Until the cable is plugged in, a motor's power socket stands open on top of it. Keep dust and drips out during transport and storage.

The socket's shell is a threaded tube, 28.6 mm outside. It rises 19 mm from a 35 mm square flange, whose screw heads lie near the corners. The cap closes the tube's open end and must not push on the pins inside. Fitters wear gloves and take it off with two fingers and no tool; it shouldn't fall off when the box is dropped or the motor is turned on its side. Threads must come out unharmed. Indoor use, -10 to 50 °C. We need 30,000 a year at the price of packaging.

Soft LDPE can't hurt a thread and stretches over it, so the cap is moulded in that, without a thread of its own.

It is a plain cup that rests on the tube's rim, so nothing reaches the pins. It is 19 mm high with a 1.5 mm top, and its mouth stops 1.5 mm above the flange.

The bore clears the shell by 0.1 mm. Three round ribs, with crests on a 28.3 mm circle, hold it by a squeeze of 0.3 mm. They begin 5 mm below the stiff top, where the wall yields, so the force stays within a hand's reach; that still has to be tried.

For gloved fingers a half-round tab, 10 mm wide and 1.5 mm thick, stands on top. A rim 34 mm across gives a second grip. The outside narrows from 32.3 mm under the rim to 31 mm at the mouth, which lets the cap leave its mould.

The model, in build123d:

```python
"""Dust cap. The inside of its top is at z = 0, on the receptacle's rim."""

from build123d import *

SHAFT_END_L = 47
POWER_D = 28.6
CAP_PLAY = 0.1
DUST_CAP_GRIP = 0.3
CAP_RIB_R = 1
CAP_RIB_FROM = 5
CAP_RIB_L = 10
DUST_H, DUST_FOOT_D, DUST_NECK_D, DUST_RIM_D, DUST_RIM_T, DUST_TOP, TAB_R, TAB_T = 19, 31, 32.3, 34, 2, 1.5, 5, 1.5


def outline(points, plane=Plane.XY):
    """A face through (x, y) or (x, y, corner radius)."""
    with BuildSketch() as face:
        Polygon(*[p[:2] for p in points], align=None)
        for x, y, radius in (p for p in points if len(p) > 2):
            fillet(face.vertices().sort_by_distance((x, y, 0))[0], radius)
    flat = face.face()
    return plane * (flat if flat.normal_at().Z > 0 else -flat)


def section(points):
    """A half section through (radius, z), to revolve about z."""
    return outline(points, Plane.XZ)


def mirrored(points):
    return [*points, *[(-x, *rest) for x, *rest in points[::-1]]]


def grip_ribs(d, closed_end, way):
    """Three round ribs in a cap, whose crests lie on the diameter d; way leads from its closed end to its mouth."""
    with BuildPart() as ribs:
        with PolarLocations(d / 2 + CAP_RIB_R, 3, 60):
            with Locations((0, 0, closed_end + way * (CAP_RIB_FROM + CAP_RIB_L / 2))):
                Cylinder(CAP_RIB_R, CAP_RIB_L)
        chamfer(ribs.edges().filter_by(GeomType.CIRCLE), 0.5)
        Cylinder(d / 2 + 0.7, 4 * SHAFT_END_L, mode=Mode.INTERSECT)
    return ribs.part


mouth, r = DUST_TOP - DUST_H, (POWER_D + CAP_PLAY) / 2
with BuildPart() as cap:
    revolve(section([(0, 0), (r, 0, 0.3), (r + 0.17, mouth + 0.4), (r + 0.3, mouth), (DUST_FOOT_D / 2, mouth), (DUST_NECK_D / 2, DUST_TOP - DUST_RIM_T, 0.3),
                     (DUST_RIM_D / 2, DUST_TOP - DUST_RIM_T), (DUST_RIM_D / 2 - 0.05, DUST_TOP, 0.4), (0, DUST_TOP)]), Axis.Z)
    add(grip_ribs(POWER_D - DUST_CAP_GRIP, 0, -1))
    with BuildPart() as tab:  # to pull it off by
        with BuildSketch(Plane.XZ):
            with Locations((0, DUST_TOP + 0.8)):
                Circle(TAB_R)
            add(outline(mirrored([(TAB_R + 0.1, 0.5), (TAB_R - 0.05, DUST_TOP + 1.5)])))
        extrude(amount=TAB_T, both=True)
        extrude(outline(mirrored([(TAB_T / 2, 0.5), (TAB_T / 2 - 0.12, 2 * TAB_R)]), Plane.YZ), amount=2 * TAB_R, both=True, mode=Mode.INTERSECT)

result = cap.part
```
